- Two red antennae stand on a toy robot's head, and this is the rod of each. 200,000 are needed a year.
- Datum: top of the socket in the head, z up along the rod.
- Socket: 4.4 mm across at its floor and slightly wider above, 6.2 mm deep. The floor is 1.2 mm thick, with a 2.5 mm hole that can be reached from inside the head.
- Ball: 15.5 mm across, centre at z 27.5. It comes as two hollow halves with 1 mm walls, which close round the rod and leave a 3.05 mm hole at the bottom. The ball must not pull off.
- Children knock and bend the antennae. They must give way and spring back, not snap or leave a sharp stump.

A rod that children bend calls for a tough, soft plastic, so I take PP in red, injection moulded and unpainted. At the ribs' roots it is 3.1 mm thick. There, 1 N at the ball gives 26.5 N mm and about 9 MPa, and the ball moves roughly 1 mm.

The foot is 4.2 mm thick and fills the socket's depth. A 5.5 mm deep pilot hole in its end takes a 2.3 mm tapping screw from inside the head, with 1.2 mm of wall round it. Nothing shows outside.

At the top, the rod narrows to 3 mm where it passes the ball's hole and ends in a 4.8 mm head. The halves close behind that head, so the ball is locked by shape rather than by glue on PP, which bonds badly.

The visible length is 3.8 mm thick, with fifteen shallow rings. The mould parts along the axis, and a core pin forms the pilot hole.

CAD program (OpenSCAD, mm):

```openscad
// Antenna stem. It is tough, and bends away from a knock. Its foot is screwed to the robot's head from inside, and the ball closes round the stem's own head; z = 0 is the top of its socket.

$fn = 96;

SLIM = 0.55;
LEAD = 0.3;  // lead-in at the mouth of a bore
PILOT_D = 1.8;

ANTENNA_LENGTH = 27.5;
ANTENNA_BALL = 15.5;
ANTENNA_D = 3.8;
ANTENNA_NECK = 3;
ANTENNA_FOOT = 4.2;
SOCKET_DEEP = 6.2;

neck = ANTENNA_NECK / 2;
under_ball = ANTENNA_LENGTH - ANTENNA_BALL / 2;

// How much a diameter changes over that length.
function taper(length, draft = SLIM) = 2 * abs(length) * tan(draft);

// A hole with a lead-in at its mouth.
module cored(length, mouth_d, end_d) {
    rotate_extrude()
        polygon([
            [0, -0.2],
            [mouth_d / 2 + LEAD + 0.2, -0.2],
            [mouth_d / 2, LEAD],
            [end_d / 2, length],
            [0, length]
        ]);
}

module pilot(length, d = PILOT_D) {
    cored(length, d + 0.04, d + 0.04 - taper(length));
}

module antenna_pilot() {
    translate([0, 0, -SOCKET_DEEP])
        pilot(SOCKET_DEEP - 0.7);
}

foot = [
    [0, -SOCKET_DEEP],
    [ANTENNA_FOOT / 2 - LEAD, -SOCKET_DEEP],
    [ANTENNA_FOOT / 2, LEAD - SOCKET_DEEP],
    [ANTENNA_FOOT / 2, 0],
    [ANTENNA_D / 2, 0.3]
];
ribs = [
    for (k = [0:14]) each [
        [ANTENNA_D / 2 - 0.35, 0.95 + 1.3 * k],
        [ANTENNA_D / 2, 1.6 + 1.3 * k]
    ]
];
head = [
    [neck, under_ball + 0.1],
    [neck, under_ball + 1.5],
    [2.4, under_ball + 1.5],
    [2.4, under_ball + 3],
    [0, under_ball + 3]
];

module stem() {
    difference() {
        rotate_extrude()
            polygon(concat(foot, ribs, head));
        antenna_pilot();
    }
}

stem();
```
